A battery vehicle's main circuit breaker must be within reach in a shallow well in its deck. The well's floor has an opening for the breaker and its wiring; design the panel that closes it and holds the breaker.

Measured from the opening's centre, x along the vehicle, y across:

- Opening: 158 x 208 mm. Threaded M4 inserts at x ±87, y ±112 mm.
- Breaker centre: x -4, y -50 mm. Body 46 x 76 mm, put in from above; its 3 mm rim is held by two M3 x 10 screws at ±45 mm in y. Its two 7 mm leads leave its +y side, 45 mm below the rim.
- The well is 20 mm deep and 400 mm wide. A rack passes over it, so everything must stay below the deck.
- Hands work here: no live metal within touch, no proud screw heads on the panel's own fixings.

Two hundred vehicles a year, one panel each.

Hands and a 48 V breaker meet here, so the panel is plastic: 6 mm ABS, milled from sheet, with its holes countersunk and tapped afterwards. A 2 mm cutter makes the 1 mm corners of the breaker's opening. A laser would melt the edges and give off poisonous fumes. It needs no coating.

At 194 x 244 mm it laps 18 mm over the opening's edge on every side, which gives the four M4 screws a seat on the well's floor. Their heads are countersunk flush.

The 6 mm thickness lets the breaker's M3 screws cut into the panel itself, with twelve turns of thread, so no nuts are needed behind. The breaker's opening is 47 x 77 mm, half a millimetre larger than its body on each side.

Panel and rim together stand 9 mm above the well's floor, 11 mm below the deck. To reach the wiring, the battery is unplugged and the whole panel unscrewed and lifted with the breaker in it. The breaker cannot be lifted out alone: its leads leave its side below the panel and do not pass the half-millimetre gap, so they come off first.

The model, in CadQuery:

```python
"""Breaker panel. The centre of the well's opening is at x = 545, y = 0; z = 0 is the well's floor."""

from itertools import product as pairs
import cadquery as cq

CLEAR = {3: 3.4, 4: 4.5, 5: 5.5, 6: 6.6, 8: 9, 10: 11}  # clearance holes, ISO 273
SUNK_HEAD = 2.24


def grid(xs, ys):
    return list(pairs(xs, ys))


def about(centre, half):
    return centre - half, centre + half


HATCH_X, HATCH = 545, (194, 244, 6)
HATCH_SCREWS = grid(about(HATCH_X, 87), about(0, 112))
BREAKER_AT, BREAKER_BODY, BREAKER_SCREWS = (541, -50), (46, 76), grid((0,), about(0, 45))


def dots(points, d, at=(0, 0)):
    """Round holes of one size."""
    return cq.Workplane("XY", origin=(*at, 0)).pushPoints(points).circle(d / 2).extrude(HATCH[2])


def opening(at, size, r=2, play=0):
    return (
        cq.Workplane("XY", origin=(*at, 0))
        .rect(size[0] + 2 * play, size[1] + 2 * play)
        .extrude(HATCH[2])
        .edges("|Z")
        .fillet(r)
    )


def make_breaker_panel():
    return (
        opening((HATCH_X, 0), HATCH, 4)
        .cut(opening(BREAKER_AT, BREAKER_BODY, 1, 0.5))
        .cut(dots(BREAKER_SCREWS, 3, BREAKER_AT))
        .copyWorkplane(cq.Workplane("XY", origin=(0, 0, HATCH[2])))
        .pushPoints(HATCH_SCREWS)
        .cskHole(CLEAR[4], SUNK_HEAD * 4, 90)
    )


result = make_breaker_panel()
```
